- Anchors the upper end of a gas spring inside a hinged cover, on a side that leans 14° from upright.
- Datum: the middle of four 3.4 mm holes in the cover's 2 mm skin, on its inner face. The holes stand 40 mm apart along the cover and 68 mm apart up the slope.
- The spring turns on a shoulder screw with an M8 thread, whose axis must be level. A 4 mm washer lies under it, and 9 mm of thread reaches beyond the washer.
- The washer's seat is centred 21.5 mm down the slope and 10.4 mm in from the skin.
- The spring pushes with up to 270 N, 20 mm in from the skin.
- The skin may not be pierced elsewhere. 50 a year.

The skin leans and the pin must be level, so the bracket is a wedge. Its upper half is a flat 6 mm. From just past the middle it rises at 14° to 15.5 mm, which gives the washer an upright seat. One piece of 6061 bar does this, milled in one set-up and then drilled and tapped in a jig; 50 a year wouldn't repay a casting.

The body is 60 × 84 mm, which puts the four M3 screws 8 to 10 mm in from its edges. At worst the 270 N acts along the cover, at the spring's eye, 19 mm down the slope from the middle of the screws. Shear of 68 N, twist of 33 N and a pull of 68 N then make about 120 N at one screw.

At the pin the metal is 10.7 mm thick, enough for all 9 mm of thread without touching the skin. The M3 threads run through at the thin end and are blind at the thick end, 8 mm deep.

The model, in FreeCAD:

```python
"""Stay bracket. A wedge on the cover's leaning side, which gives the gas spring an upright face.
The origin is the middle of the four screws, on the skin's inner face; Y runs down the slope and Z into the cover."""

import math
import FreeCAD as App
import Part
from FreeCAD import Vector

HALF_WIDTH = 195
CREASE_Z, DECK_Z, DECK_HALF = 380, 500, 165
COVER_T = 2
LEAN = math.atan2(HALF_WIDTH - DECK_HALF, DECK_Z - CREASE_Z)
AXLE_WASHER_T = 4
STAY_OUT = 161
STAY_HEAD = (-226, 425)
STAY_PIN, STAY_PIN_THREAD = (10, 12), 13  # shoulder screw ISO 7379, M8
STAY_FACE_OUT = STAY_OUT + STAY_PIN[1] / 2 + AXLE_WASHER_T
BRACKET_SCREWS, BRACKET_UP = (40, 68), 71
BRACKET, BRACKET_THREAD = (60, 84, 6), 8
X, Z = Vector(1, 0, 0), Vector(0, 0, 1)


def grid(dx, dy, z=0):
    return [Vector(x * dx / 2, y * dy / 2, z) for x in (-1, 1) for y in (-1, 1)]


SLOPE = App.Placement(Vector(0, -HALF_WIDTH, CREASE_Z), App.Rotation(X, 90 - math.degrees(LEAN)))
STAY_FACE = App.Placement(Vector(STAY_HEAD[0], -STAY_FACE_OUT, STAY_HEAD[1]), App.Rotation(X, 270))
STAY_BRACKET = SLOPE * App.Placement(Vector(STAY_HEAD[0], BRACKET_UP, -COVER_T), App.Rotation(X, 180))


def holes(shape, places, d, depth, direction=Z):
    """Holes that run from each place along the direction."""
    for place in places:
        shape = shape.cut(Part.makeCylinder(d / 2, depth, place, direction))
    return shape


TAP_DRILL = {3: 2.5, 4: 3.3, 5: 4.2, 8: 6.8}
TAP_RUNOUT = 4


def tapped(shape, places, size, depth):
    """Blind tapped holes, drilled a little deeper than their thread."""
    shape = holes(shape, places, TAP_DRILL[size], depth + TAP_RUNOUT)
    shape = holes(shape, places, size, depth)
    for place in places:
        tip = place + Vector(0, 0, depth + TAP_RUNOUT)
        shape = shape.cut(Part.makeCone(TAP_DRILL[size] / 2, 0, 0.3 * TAP_DRILL[size], tip, Z))
    return shape


def bracket_threads():
    """For the screws at the thin end, for those at the thick end, and for the gas spring's pin."""
    screws = grid(*BRACKET_SCREWS)
    return screws[::2], screws[1::2], STAY_BRACKET.inverse() * STAY_FACE


width, length, thin = BRACKET
through, blind, pin = bracket_threads()
knee = pin.Base.y - (pin.Base.z - thin) / math.tan(LEAN)
section = [(-length / 2, 0), (length / 2, 0), (length / 2, thin + (length / 2 - knee) * math.tan(LEAN)), (knee, thin), (-length / 2, thin)]
points = [Vector(-width / 2, y, z) for y, z in section]
bracket = Part.Face(Part.makePolygon(points + points[:1])).extrude(Vector(width, 0, 0))
bracket = holes(bracket, through, 3, thin)
bracket = tapped(bracket, blind, 3, BRACKET_THREAD)
bracket = holes(bracket, [pin.Base], 8, STAY_PIN_THREAD, pin.Rotation.multVec(Vector(0, 0, -1)))

result = bracket.removeSplitter()
Part.show(result)
```
